Design the piston of an air pipette. A rubber cap on its lower end does the sealing; the piston only carries the cap and the return spring.

Heights are from a ledge in the cylinder, z = 0. Below it is the bore, Ø10.1; above it a chamber, Ø11.5 and widening. The cap's socket starts at z = -5.9: it widens from Ø3.6 to Ø4.7 over 0.7 mm, stays so for 0.6 mm, then closes to a Ø3.5 neck 1.6 mm long, which should be held without end play.

A spring seat with a 4 mm slot lies at z = 0 to 3.2, and must come out with the piston. The return spring, Ø9.4 inside and Ø10.8 outside, ends at z = 30 and pushes up with 5 to 9 N. A plunger rod presses down at z = 75.4, through fixed holes of Ø3.5 above z = 43. Stroke is up to 15.6 mm. A dry seal may drag 5 N.

It is autoclaved at 121 °C. 50,000 a year.

Long, thin and steamed at 121 °C, the piston must stay straight, so I choose PPS with 40% glass. None of its faces seals. The mould can therefore part along the axis, which forms every collar without slides.

The lower end is a knob of Ø4.7 with a sloped nose, over which the cap snaps. A land of Ø6.5 stands 1.5 mm above the knob. The cap's 1.6 mm neck is squeezed between them by 0.1 mm, so the seal has no lost motion. The land is also wider than the 4 mm slot, so it lifts the spring seat out with the piston.

The shank is Ø3.6. A flange of Ø11.1 takes the spring, with a Ø8.9 spigot inside the coils. Above it a Ø3.2 pusher passes the fixed holes.

Taken as Ø3.2 over its whole 81 mm, with a modulus of 14 GPa, it buckles at about 108 N; the load is 14 N.

CAD program (FreeCAD, mm):

```python
"""Piston. The solid's z = 0 is the end of its nose, 5.9 below the ledge.

PLATFORM, LEDGE and the names in _Z, except LAND_Z, are heights from a level 29.5 above the ledge.
"""

import FreeCAD as App
import Part
from FreeCAD import Vector

PITCH = 0.635
OVERRUN = 0.2
OVER = OVERRUN * PITCH
PLATFORM = 55
NUT_L = 8
NUT_LEAD = 2.5
SCREW_TAIL = 2
NUT_Z = PLATFORM + NUT_LEAD - NUT_L
SCREW_Z = NUT_Z - SCREW_TAIL - OVER
HEAD_H = 1.5
ROD_Z = SCREW_Z - HEAD_H
RETURN_SPRING = (0.7, 10.8, 9, 51, 28)
LEDGE = -29.5
CHAMBER_R = 5.75
SEAT_T, SPIGOT_R, SPIGOT_H = 2, 4.45, 1.2
RETURN_SPRING_Z = LEDGE + SEAT_T
PISTON_Z, SHANK_R, PUSHER_R, KNOB_R, KNOB_H, LAND_R, LAND_Z, LAND_T = -35.4, 1.8, 1.6, 2.35, 1.3, 3.25, 2.8, 1.2


def spin(points):
    """Revolves a profile of (radius, height) about Z."""
    profile = Part.makePolygon([Vector(x, 0, z) for x, z in points + points[:1]])
    return Part.Face(profile).revolve(Vector(0, 0, 0), Vector(0, 0, 1), 360)


flange, top, r = RETURN_SPRING_Z + RETURN_SPRING[4] - PISTON_Z, ROD_Z - PISTON_Z, CHAMBER_R - 0.2
piston = spin([(0, 0), (SHANK_R, 0), (KNOB_R, 0.7), (KNOB_R, KNOB_H), (SHANK_R, KNOB_H), (SHANK_R, LAND_Z), (LAND_R, LAND_Z), (LAND_R, LAND_Z + LAND_T),
               (SHANK_R, LAND_Z + LAND_T), (SHANK_R, flange - SPIGOT_H), (SPIGOT_R, flange - SPIGOT_H), (SPIGOT_R, flange), (r, flange), (r, flange + 1.5),
               (PUSHER_R, flange + 1.5), (PUSHER_R, top - 0.3), (PUSHER_R - 0.3, top), (0, top)])

result = piston
Part.show(result)
```
